Design the block that slides across a router's gantry and carries the whole vertical head.

Datum: the drive screw's axis.
- Two 16 mm shafts, 54 above and 54 below, each with two bought ball bushes 28 x 37.
- A ball nut, body 24 x 30, with four M4 screws at 45 degrees on a 32 circle, on the right-hand end.
- The head's two plates are fixed above and below and must stand 149 apart and parallel. They are dowelled.
- A fixed chip cover lies 23.5 ahead; a rear beam 29 behind.
- Room along the shafts: 110.
- 100 N in any level direction acts at the collet, 171.5 below and 121 ahead.
- Nut thrust up to 1,190 N.

800 are needed each year.

One solid block, 98 x 45 x 149, holds everything. Its height is the plates' distance, so it spaces them with no other part in the chain.

I extrude the section in 6061-T6 with all three bores cored 4 mm under size, since they run along the bar. They are roughed and finished in one set-up to keep shafts and screw parallel; then top and bottom are faced, tapped and reamed.

The thickness of 45 leaves 1 mm to the chip cover and 8.5 mm of wall beside each 28 mm bore. The two bushes of a shaft butt in the middle, so one circlip groove at each end, 12 mm in, keeps both.

With 100 N fore and aft, the lower shaft takes 50 + 100 x 171.5 / 108 = 209 N. Four M5 screws on 82 x 32 and two 5 mm dowels hold each plate.

The model, in FreeCAD:

```python
"""X carriage."""

import math
import FreeCAD as App
import Part
from FreeCAD import Vector

LEAD_IN = 0.5  # chamfer at the mouth of every seat
PITCH = {3: 0.5, 4: 0.7, 5: 0.8, 6: 1.0, 8: 1.25, 30: 1.0}  # M30 is a fine thread
DOWEL_D, DOWEL_L = 5, 12  # m6 in H7, shut in between two blind holes
X_GUIDE = {"span": 108, "bush_d": 28, "bush_l": 37, "clip_t": 1.2, "groove_d": 29.4}
NUT_D = 24
NUT_PCD = 32
CARRIAGE_W, CARRIAGE_T, CARRIAGE_H, CARRIAGE_SCREWS, CARRIAGE_DOWELS = 98, 45, 149, (82, 32), 50
WAY = {"+X": Vector(1, 0, 0), "-X": Vector(-1, 0, 0), "+Z": Vector(0, 0, 1), "-Z": Vector(0, 0, -1)}
BOTH = (-1, 1)


def hole(d, side, places, depth):
    """Flat-bottomed cutters that go in from that side."""
    return [Part.makeCylinder(d / 2, depth, place, WAY[side] * -1) for place in places]


def lead_in(d, side, places):
    return [Part.makeCone(d / 2 + LEAD_IN, d / 2, LEAD_IN, place, WAY[side] * -1) for place in places]


def tapped(m, side, places, depth):
    return hole(m, side, places, depth) + hole(m - PITCH[m], side, places, depth + 3 * PITCH[m])


def doweled(side, places):
    """Blind holes for half a dowel."""
    depth = DOWEL_L / 2 + 0.5
    return hole(DOWEL_D, side, places, depth) + hole(DOWEL_D - 0.2, side, places, depth + 0.55)


def seat(d, side, places, depth):
    """An H7 bore with a lead-in, flat-bottomed unless it goes through."""
    return hole(d, side, places, depth) + lead_in(d, side, places)


def clip_grooves(guide, side, places, length):
    """The circlip grooves at one end of bores of that length, whose bushes sit in the middle."""
    depth = length / 2 - guide["bush_l"]
    grooves = [
        Part.makeCylinder(guide["groove_d"] / 2, guide["clip_t"] + 0.1, place - WAY[side] * depth, WAY[side])
        for place in places
    ]
    return grooves + lead_in(guide["bush_d"], side, places)


def corners(across, along):
    return [(u * across / 2, v * along / 2) for u in BOTH for v in BOTH]


NUT_HOLES = corners(NUT_PCD / math.sqrt(2), NUT_PCD / math.sqrt(2))
X_SHAFT_ZS = [s * X_GUIDE["span"] / 2 for s in BOTH]
CARRIAGE_DOWEL_AT = {end: [(s * CARRIAGE_DOWELS / 2, end * CARRIAGE_SCREWS[1] / 2) for s in BOTH] for end in BOTH}  # under and on top

CARRIAGE_HOLES = [
    *hole(X_GUIDE["bush_d"], "+X", [Vector(CARRIAGE_W / 2, 0, z) for z in X_SHAFT_ZS], CARRIAGE_W),
    *seat(NUT_D, "+X", [Vector(CARRIAGE_W / 2, 0, 0)], CARRIAGE_W),
    *tapped(4, "+X", [Vector(CARRIAGE_W / 2, y, z) for y, z in NUT_HOLES], 12),
]
for s, side in zip(BOTH, ("-X", "+X")):
    CARRIAGE_HOLES += clip_grooves(X_GUIDE, side, [Vector(s * CARRIAGE_W / 2, 0, z) for z in X_SHAFT_ZS], CARRIAGE_W)
for s, side in zip(BOTH, ("-Z", "+Z")):
    CARRIAGE_HOLES += tapped(5, side, [Vector(x, y, s * CARRIAGE_H / 2) for x, y in corners(*CARRIAGE_SCREWS)], 11)
    CARRIAGE_HOLES += doweled(side, [Vector(x, y, s * CARRIAGE_H / 2) for x, y in CARRIAGE_DOWEL_AT[s]])

block = Part.makeBox(
    CARRIAGE_W, CARRIAGE_T, CARRIAGE_H, Vector(-CARRIAGE_W / 2, -CARRIAGE_T / 2, -CARRIAGE_H / 2)
)

result = block.cut(CARRIAGE_HOLES).removeSplitter()
Part.show(result)
```
